- Holds 30 g of dirt in a floor robot, in plain view; lifted out and emptied by hand. 200,000 a year.
- Datum: floor z 0, robot's centre y 0, forward positive; mm.
- Well: oval, 101.6 × 61.4 at z 26.5 (its floor), 117.4 × 62.5 at z 54.4, wider above, centred at y −12.5. Two ribs on its front wall, at x ±17 to 20 and up to z 51.4, stand 0.05 off the cup and keep it against the outlet's foam.
- Well's pockets: for the hinge, at x ±13.6 to 28.8, back to y −48.1 and down to z 48; for the catch, forward to y 21.9 and down to z 34.4, 29 wide at z 54.4 and 16.5 at the pocket's floor.
- Air enters from below through 46 × 4.4 at y 12.6. It leaves through 21 × 6.4 at y −46.7, z 49.8, against 2 mm foam on a seat leaning 13°; only the cup's weight, 0.6 N, presses it.
- Lid: rests at z 56.5. Two 1.5 pins at y −46, z 53.8; knuckles of radius 2 at x ±17.2 to 24.3; opens 110°.
- Lid's catch: eye 7 × 2.8, lower edge z 38.2, inner face y 19.9; its tongue may bend out by 1 mm.
- Two 1.5 mm partitions drop in, with inner faces at y 7.5 and −36, from z 28 to 54.7. Each snaps into the nearest wall with a 0.5 mm nose just under z 53.3.

The dirt must be seen and the cup will be dropped, so it is moulded in clear polycarbonate with 1.4 mm walls. The ends taper strongly, which guides the cup into its well.

With 0.6 N there is little to squeeze foam with. The spout therefore ends in a land only about 0.8 mm wide, cut to the seat's 13 degrees, and presses the foam by just 0.2 mm.

Each partition slides between two leaning ribs and the curved wall, and drops behind a sill 1.3 mm high, so it tightens only at the end of its way. The front one snaps into a small window of its own; the rear one uses the spout's opening.

Two ramped nibs stand 1 mm into the catch's eye. Each knuckle turns between two lugs, and a ledge between them stops the lid at 110 degrees. Spout, nibs with window, and the hinge holes need slides; the rest draws straight.

CAD program (CadQuery, mm):

```python
"""Cup."""

import math
import cadquery as cq

WALL = 1.5
DRAFT = 0.8
CORNER_R = WALL / 2
SHUT_OFF = 3  # lean of the edges where one half of a mould shuts on the other
SNAP_ROOM = 0.2  # play past the barb of a square catch
GATE_SINK = 0.6
GATE_POCKET = 5
CUP_Y = -12.5
CUP_Z = 26.5
CUP_TOP = 56.5
CUP_WALL = 1.4
CUP_MOUTH, CUP_FOOT = (118, 62), (101, 60.8)
CUP_FLOOR = CUP_Z + WALL
LID_W = 68
OPENING = (126.2, 70.2)
OPENING_Y = -13
DISH_Z = 55.8
RIM_CHAMFER = 0.6
HINGE_Y = -46
HINGE_Z = 53.8
KNUCKLE = (17.2, 24.3)
LUG = (14, 27.5)
KNUCKLE_R = 2
LID_OPENS = 110
HINGE_RUN_D = 1.65
HINGE_GAP = 0.2
LUG_Z = 48.3
LUG_RAMP = (2.1, 3.7)
CATCH_T = (1.8, 1.45)
CATCH_Z = 38.2
CATCH_EYE = (7, 2.8)
CATCH_BITE = 1
HOOD_Y = 7.5
FILTER_Y = -36
PARTITION_TOP = 54.7
PARTITIONS = [(HOOD_Y, 1), (FILTER_Y, -1)]  # each one's place, and the way to the wall that it roofs
GUIDE_GAP, GUIDE_LEAN, GUIDE_LAP, SILL_H = 0.05, 0.25, 1.9, 1.3  # each partition slides down between two ribs and the cup's wall
DETENT_W = 1.4
DETENT_Z = 50.9
SPOUT_W, SPOUT_H, SPOUT_LAND, SEAL_BAND = 21, 6.4, 0.8, 3  # outlet to the fan
SEAL_LEAN, SEAL_BITE = 13, 0.2  # the spout's narrow land comes down on a leaning seat, and only just presses its foam
ROOF_Z = 53.4  # underside of the partitions' roofs
SLOT_Y = 12.6
INLET = (46, 4.4)
FOAM = 2


def across(points, x0, x1, both=False):
    """A prism through (y, z) points from x0 to x1; both: also on the other side."""
    prism = cq.Workplane("YZ", origin=(x0, 0, 0)).polyline(points).close().extrude(x1 - x0)
    return prism.mirror("YZ", union=True) if both else prism


def tapered(widths, z0, z1, y0, y1, x=0):
    """A prism from y0 to y1 about x, with one width at z0 and another at z1."""
    return (
        cq.Workplane("XZ", origin=(x, y0, 0))
        .polyline([(-widths[0] / 2, z0), (widths[0] / 2, z0), (widths[1] / 2, z1), (-widths[1] / 2, z1)])
        .close()
        .extrude(y0 - y1)
    )


def oval(size, y, z, grow=0):
    return cq.Workplane("XY", origin=(0, y, z)).slot2D(size[0] + 2 * grow, size[1] + 2 * grow)


def cup_size(z):
    """Length and width of the cup's outside at a height."""
    return [foot + (mouth - foot) * (z - CUP_Z) / (CUP_TOP - CUP_Z) for foot, mouth in zip(CUP_FOOT, CUP_MOUTH)]


def tub(grow, z0, z1):
    """The cup's tapered shape, grown all round."""
    length, width = cup_size(z1)
    return (
        oval(cup_size(z0), CUP_Y, z0, grow)
        .workplane(offset=z1 - z0)
        .slot2D(length + 2 * grow, width + 2 * grow)
        .loft(ruled=True)
    )


def cup_half_width(y, z, grow):
    length, width = cup_size(z)
    return (length - width) / 2 + math.sqrt((width / 2 + grow) ** 2 - (y - CUP_Y) ** 2)


def polar(radius, degrees):
    return radius * math.cos(math.radians(degrees)), radius * math.sin(math.radians(degrees))


def seat_point(down, out=0):
    """The (y, z) of a point on the outlet's seat, so far down its slope and out from it."""
    lean = math.radians(SEAL_LEAN)
    return OPENING_BACK + down * math.sin(lean) + out * math.cos(lean), DISH_Z - down * math.cos(lean) + out * math.sin(lean)


CUP_FRONT, CUP_BACK = CUP_Y + CUP_MOUTH[1] / 2, CUP_Y - CUP_MOUTH[1] / 2
OPENING_BACK, LID_FRONT = OPENING_Y - OPENING[1] / 2, CUP_Y + LID_W / 2
SEAT = cq.Plane(
    origin=(0, *seat_point(SEAL_BAND + SPOUT_H / 2, FOAM - SEAL_BITE)),
    xDir=(1, 0, 0),
    normal=(0, *polar(1, SEAL_LEAN)),
)
SPOUT_TOP, SPOUT_Z = (seat_point(SEAL_BAND + down, FOAM - SEAL_BITE)[1] for down in (0, SPOUT_H))
CATCH_FACE = LID_FRONT - sum(CATCH_T) / 2  # the inside of the tongue at its eye


def guide_x(y, way):
    """Where the guide ribs of the partition at y begin; way points to the wall that it roofs."""
    return cup_half_width(y + way * WALL, CUP_FLOOR, -CUP_WALL) - GUIDE_LAP


def partition_guides(y, way):
    """Two ribs and a sill, which make a groove for a partition with the cup's curved wall; way points to that wall."""
    foot, top, inner = CUP_FLOOR - 0.5, PARTITION_TOP - 0.1, guide_x(y, way)
    section = [(GUIDE_GAP, foot), (1.8, foot), (1.55, top), (0.9, top), (GUIDE_GAP + GUIDE_LEAN, ROOF_Z)]
    sill_top = CUP_FLOOR + SILL_H
    spread = (CUP_TOP - sill_top) * math.tan(math.radians(DRAFT))
    return (
        across([(y - way * out, z) for out, z in section], -CUP_MOUTH[0] / 2, CUP_MOUTH[0] / 2)
        .intersect(tub(-CUP_WALL / 2, CUP_Z, CUP_TOP))
        .cut(tapered((2 * inner, 2 * (inner + spread)), sill_top, CUP_TOP, y - 3, y + 3))
    )


def ledge_point(y):
    """The (y, z) of a point, so far from the hinge, on the ledge that stops the open lid."""
    lean = math.radians(LID_OPENS)
    return HINGE_Y + y, HINGE_Z - (KNUCKLE_R + y * math.cos(lean)) / math.sin(lean)


def is_wall_root(edge):
    """Whether an edge is where the wall meets the floor or the long side of a rib."""
    centre = edge.Center()
    if all(abs(edge.positionAt(t).z - CUP_FLOOR) < 0.01 for t in (0, 0.3, 1)):
        return not any(abs(centre.y - y) < 3 and abs(centre.x) < 1 for y, way in PARTITIONS)
    return edge.BoundingBox().zlen > (ROOF_Z - CUP_FLOOR) / 2 and any(
        abs(centre.y - y) < 3 and abs(centre.x) > guide_x(y, way) + GUIDE_LAP for y, way in PARTITIONS
    )


lug_r, nib, nib_z = KNUCKLE_R - 0.1, CATCH_FACE + CATCH_BITE, CATCH_Z + SNAP_ROOM
ledge = [ledge_point(y) for y in (-2.5, -1.2)]
cup = tub(0, CUP_Z, CUP_TOP).faces("<Z").edges().fillet(CORNER_R + CUP_WALL)

# Spout
spout_end = cq.Workplane(SEAT).rect(SPOUT_W + 2 * SPOUT_LAND + 0.4, SPOUT_H + 2 * SPOUT_LAND)
spout_root = cq.Workplane(
    cq.Plane(origin=(0, CUP_BACK + 1, (SPOUT_Z + SPOUT_TOP) / 2), xDir=(1, 0, 0), normal=(0, 1, 0))
).rect(SPOUT_W + 4, SPOUT_H + 4)
cup = cup.union(cq.Workplane(obj=cq.Solid.makeLoft([spout_end.val(), spout_root.val()], True)))

# Hinge blocks, whose ramps lead them past the outlet's seat
lugs = (
    cq.Workplane("YZ", origin=(LUG[0], 0, 0))
    .moveTo(HINGE_Y - lug_r, LUG_Z)
    .lineTo(CUP_BACK + 2, LUG_Z)
    .lineTo(CUP_BACK + 2, HINGE_Z + lug_r)
    .lineTo(HINGE_Y, HINGE_Z + lug_r)
    .tangentArcPoint((-lug_r, -lug_r), relative=True)
    .close()
    .extrude(LUG[1] - LUG[0])
)
for x in LUG:
    lugs = lugs.cut(tapered((2 * LUG_RAMP[0], 0.02), LUG_Z, LUG_Z + LUG_RAMP[1], OPENING_BACK, CUP_BACK + 3, x))
cup = cup.union(lugs.mirror("YZ", union=True))

# Each knuckle turns between two lugs, and comes to rest on the ledge that joins them
cup = cup.cut(
    across(
        [
            *ledge,
            (HINGE_Y + KNUCKLE_R + 0.3, ledge[1][1]),
            (HINGE_Y + KNUCKLE_R + 0.35, CUP_TOP),
            (ledge[0][0], CUP_TOP),
        ],
        KNUCKLE[0] - HINGE_GAP,
        KNUCKLE[1] + HINGE_GAP,
        both=True,
    )
)

# Two ramped nibs for the eye of the lid's catch
cup = cup.union(
    across(
        [(CUP_FRONT - 1, nib_z), (nib, nib_z), (nib, nib_z + 0.5), (CUP_FRONT - 1, CATCH_Z + 6)],
        CATCH_EYE[0] / 2 - 2,
        CATCH_EYE[0] / 2 - 0.5,
        both=True,
    )
)
cup = cup.cut(tub(-CUP_WALL, CUP_FLOOR, CUP_TOP))
for y, way in PARTITIONS:
    cup = cup.union(partition_guides(y, way))

# The wall is blended into the floor and the ribs; the sills stay square for the partitions' edges
cup = cup.edges().filter(is_wall_root).fillet(CORNER_R)
cup = cup.cut(oval(CUP_MOUTH, CUP_Y, CUP_TOP, RIM_CHAMFER - CUP_WALL).extrude(-1.7, taper=35))

# A pocket under each partition takes the vestige of its gate
cup = cup.cut(
    cq.Workplane("XY", origin=(0, 0, CUP_FLOOR))
    .pushPoints([(0, y + way * WALL / 2) for y, way in PARTITIONS])
    .rect(GATE_POCKET, WALL)
    .extrude(-GATE_SINK, taper=SHUT_OFF)
)

# The hood's detent has a window of its own; the filter's takes the spout
cup = cup.cut(
    cq.Workplane("XY", origin=(0, CUP_FRONT - 0.5, DETENT_Z + 0.3))
    .rect(DETENT_W + 0.8, 3)
    .extrude(SPOUT_TOP - DETENT_Z - 0.3)
)
cup = cup.cut(oval(INLET, SLOT_Y, CUP_Z).extrude(WALL))

# The spout's duct narrows toward the inside of the cup
duct_l = 9
duct_spread = 2 * duct_l * math.tan(math.radians(DRAFT))
cup = cup.cut(
    cq.Workplane("ZX", origin=(0, CUP_BACK + 3 - duct_l, (SPOUT_Z + SPOUT_TOP) / 2))
    .rect(SPOUT_TOP - SPOUT_Z - 0.1 + duct_spread, SPOUT_W + 0.2 + duct_spread)
    .extrude(duct_l, taper=DRAFT)
)
cup = cup.cut(
    cq.Workplane("YZ", origin=(LUG[0], HINGE_Y, HINGE_Z))
    .circle(HINGE_RUN_D / 2)
    .extrude(LUG[1] - LUG[0])
    .mirror("YZ", union=True)
)

result = cup
```
